One finger of a two-finger air gripper, making five million picks a year in light dust. Origin: its pivot axis, mid-width; z runs to the tip, x outward, fingers parallel.

- Pivot pin: 5 m6, across the full width.
- Drive roller: 3 mm, parallel to the pin, at x −8.5, z −1.5, present beyond 3.6 mm either side of mid-width. It moves 0.5 mm down and 3 mm up, turning the jaw from −3.3° to 20° outward.
- Fixed core at mid-width: up to 11.6 mm thick, 11.5 mm radius round the pivot.
- Side guides: 17.58 mm apart.
- The opposite jaw moves as a mirror image about x −11.5; they must not touch.
- Gripping face at x 2, at least 15 mm long, loaded with 36 N at z 30.
- Pads: two M5 screws, 10.5 mm apart along z.
- Tip below z 48.
- 2,000 a year.

Pin, roller and workpiece all rub on this piece, so it is 42CrMo4, milled soft, hardened, then ground on bore, flanks and gripping face.

It is a fork below and a finger above. The 11.7 mm fork straddles the core, and its roof at z 13.5 clears the core's radius by 2 mm. The flanks are 17.5 mm apart, 0.04 mm a side inside the guides. The roller runs in an open notch 3.06 mm wide, which lets the jaw slide in from the side.

A 5 mm chamfer on the lower nose lets the jaws open. At 20° it leaves 0.5 mm between them; a square corner would overlap its twin by nearly 3 mm.

The finger is 8 mm thick and 20 mm long, with 5.3 mm holes for the pad screws. The weakest section is at the fork's roof, two strips of 2.9 × 8 mm: 36 × 17 / 62 = 10 MPa. The fork's corners have 0.5 mm radii against quench cracks.

The model, in OpenSCAD:

```openscad
// Jaw.

$fn = 96;
eps = 0.01;

EDGE_BREAK = 0.3;
STROKE = 3;
PIVOT_X = 11.5;
PIVOT_Z = 81.5;
PIVOT_D = 5;
PIVOT_PLAY = 0.04;
DRIVE_D = 3;
NOTCH_W = DRIVE_D + 0.06;
DRIVE_Z = PIVOT_Z - STROKE / 2;
JAW_W = 17.5;
FORK_W = 11.7;
JAW_BACK = 10;
FINGER_T = 8;
FINGER_X = JAW_BACK - FINGER_T;
TIP_Z = 33;
LEDGE_Z = 13;
ROOF_Z = 13.5;
CHEEK_GAP = 2;
NOSE_X = CHEEK_GAP / 2 - PIVOT_X;
HEEL_CHAMFER = 5.5;
JAW_BOTTOM = -9;
NOSE_CHAMFER = 5;
JAW_NOTCH_DEPTH = 3.8;
FORK_ROOT_R = 0.5;  // against cracks in the quench
TOOL_HOLE_D = 5.3;  // clearance for M5 to ISO 273, fine
TOOL_HOLE_PITCH = 10.5;
TOOL_HOLE_END = 5;
TOOL_HOLE_Z = [TIP_Z - TOOL_HOLE_END, TIP_Z - TOOL_HOLE_END - TOOL_HOLE_PITCH];

// Side view, x and z, extruded across the jaw
module across(width) {
    rotate([90, 0, 0])
        linear_extrude(width, center = true)
            children();
}

module side() {
    polygon([
        [NOSE_X + NOSE_CHAMFER, JAW_BOTTOM],
        [JAW_BACK - HEEL_CHAMFER, JAW_BOTTOM],
        [JAW_BACK, JAW_BOTTOM + HEEL_CHAMFER],
        [JAW_BACK, TIP_Z - EDGE_BREAK],
        [JAW_BACK - EDGE_BREAK, TIP_Z],
        [NOSE_X, TIP_Z],
        [NOSE_X, JAW_BOTTOM + NOSE_CHAMFER]
    ]);
}

// Blank, its nose relieved so that the jaws pass each other as they open
module blank() {
    hull() {
        across(JAW_W - 2 * EDGE_BREAK) side();
        across(JAW_W) offset(delta = -EDGE_BREAK) side();
    }
}

// Pivot bore with the lead-ins for its pin
module pivot_bore() {
    r = (PIVOT_D + PIVOT_PLAY) / 2;
    h = JAW_W / 2;
    rotate([90, 0, 0])
        rotate_extrude()
            polygon([
                [0, -h - eps],
                [r + EDGE_BREAK + eps, -h - eps],
                [r, -h + EDGE_BREAK],
                [r, h - EDGE_BREAK],
                [r + EDGE_BREAK + eps, h + eps],
                [0, h + eps]
            ]);
}

module fork() {
    foot = JAW_BOTTOM - FORK_ROOT_R - eps;
    rotate([90, 0, 90])
        linear_extrude(2 * PIVOT_X, center = true)
            offset(r = FORK_ROOT_R) offset(delta = -FORK_ROOT_R)
                translate([-FORK_W / 2, foot])
                    square([FORK_W, ROOF_Z - foot]);
}

difference() {
    blank();

    // Gripping face and ledge, notch for the drive pin, pivot bore
    across(JAW_W + 2 * eps) {
        translate([NOSE_X - eps, LEDGE_Z])
            square([FINGER_X - NOSE_X + eps, TIP_Z - LEDGE_Z + eps]);
        translate([NOSE_X - eps, DRIVE_Z - PIVOT_Z - NOTCH_W / 2])
            square([JAW_NOTCH_DEPTH + eps, NOTCH_W]);
    }
    pivot_bore();

    // Fork over the support's core
    fork();

    // Lead-ins for the core and the drive pin
    for (side = [1, -1]) {
        translate([NOSE_X, side * FORK_W / 2, JAW_BOTTOM])
            cylinder(h = TIP_Z - JAW_BOTTOM, r = EDGE_BREAK, $fn = 4);
        across(JAW_W + 2 * eps)
            translate([NOSE_X, DRIVE_Z - PIVOT_Z + side * NOTCH_W / 2])
                circle(EDGE_BREAK, $fn = 4);
    }

    // Holes for the tooling's screws
    for (z = TOOL_HOLE_Z)
        translate([FINGER_X - eps, 0, z])
            rotate([0, 90, 0])
                cylinder(h = FINGER_T + 2 * eps, d = TOOL_HOLE_D);
}
```
